Seven equal fin packs, set at 50 mm steps, fill the 350 mm between the end plates of the coil that cools our telecom cabinet. Please design the pack.

Datum: y from the face where air leaves, z from mid-height.

Fourteen copper tubes of 7.94 mm pass through in two rows, at y 11 and y 33. Tubes in a row are 25.4 mm apart and the rows are staggered by half that. The top tube is at y 33, z 82.55. Once laced, the tubes are expanded to 8.2 mm and must then grip the fins.

A cover lies at z 91.5 and a baffle at z -92. Behind the lower edge, the drain pan's back is at y 47.9.

About 420 m³/h of air passes. Water condenses on the fins, and air above 2.5 m/s would carry drops off. The seven packs together need at least 2.3 m² of surface. Quantity: 21,000 packs a year.

Surface, grip on the tubes and a slow air stream decide this pack. The fins are pressed from 0.15 mm aluminium strip that already has a water-shedding coat.

Each pack has 25 fins at 2 mm pitch, 44 mm deep and 181.1 mm high. Its surface is 25 x 2 x (44 x 181.1 - 14 x 56) = 0.36 m², so seven give 2.5 m². At 2.5 mm pitch there would be 20 fins and only 2.0 m² in all, below the 2.3 m² needed.

The height keeps the face speed down: 0.117 / (0.350 x 0.181) = 1.8 m/s, against the 2.5 m/s that carries drops off.

Collars drawn round the holes set the pitch, so no spacers are needed, and they give the tube more than a 0.15 mm edge to press on. Their bore is 8.15 mm. That leaves 0.21 mm of play for lacing and makes the expanded tube 0.05 mm tight.

The last fin has collars that stand 1.85 mm proud, like the others. Without them the pack is 48.15 mm long, nothing sets the 1.85 mm gap to the next pack, and that fin grips the tubes by its 0.15 mm edge only. With them the pack is 50 mm long, and seven fill the 350 mm, from the first fin against one end plate to the last collars against the other.

The model, in CadQuery:

```python
"""Evaporator fins. Here x is the brief's y, y is the brief's z, and z runs along the tubes from the first fin."""

from math import radians, sin
import cadquery as cq

TUBE_PITCH = 25.4
COLLAR = 8.15
ROW_PITCH = TUBE_PITCH * sin(radians(60))
COIL_DEPTH, FIN_MARGIN = 44, 8
FIN = 0.15
FIN_PITCH = 2
PACK_FINS = 25
EVAPORATOR_TUBES = 14


def fin_height(tubes):
    return (tubes - 1) * TUBE_PITCH / 2 + 2 * FIN_MARGIN


def tube_centres(tubes):
    """From the top down, the rear row first: the order in which they are joined."""
    return [((COIL_DEPTH + (-1) ** k * ROW_PITCH) / 2, ((tubes - 1) / 2 - k) * TUBE_PITCH / 2) for k in range(tubes)]


tubes = EVAPORATOR_TUBES

fins = (
    cq.Workplane("XY")
    .pushPoints([(0, 0, k * FIN_PITCH) for k in range(PACK_FINS)])
    .box(COIL_DEPTH, fin_height(tubes), FIN, centered=(False, True, False))
)
collars = (
    cq.Workplane("XY")
    .pushPoints(tube_centres(tubes))
    .circle(COLLAR / 2 + FIN)
    .extrude(PACK_FINS * FIN_PITCH)  # the last fin's collars set the gap to the next pack
)
holes = (
    cq.Workplane("XY")
    .pushPoints(tube_centres(tubes))
    .circle(COLLAR / 2)
    .extrude(PACK_FINS * FIN_PITCH)
)

# the collar ends at z 0 stay separate faces from the first fin
pack = fins.union(collars, clean=False).cut(holes, clean=False)

result = pack
```
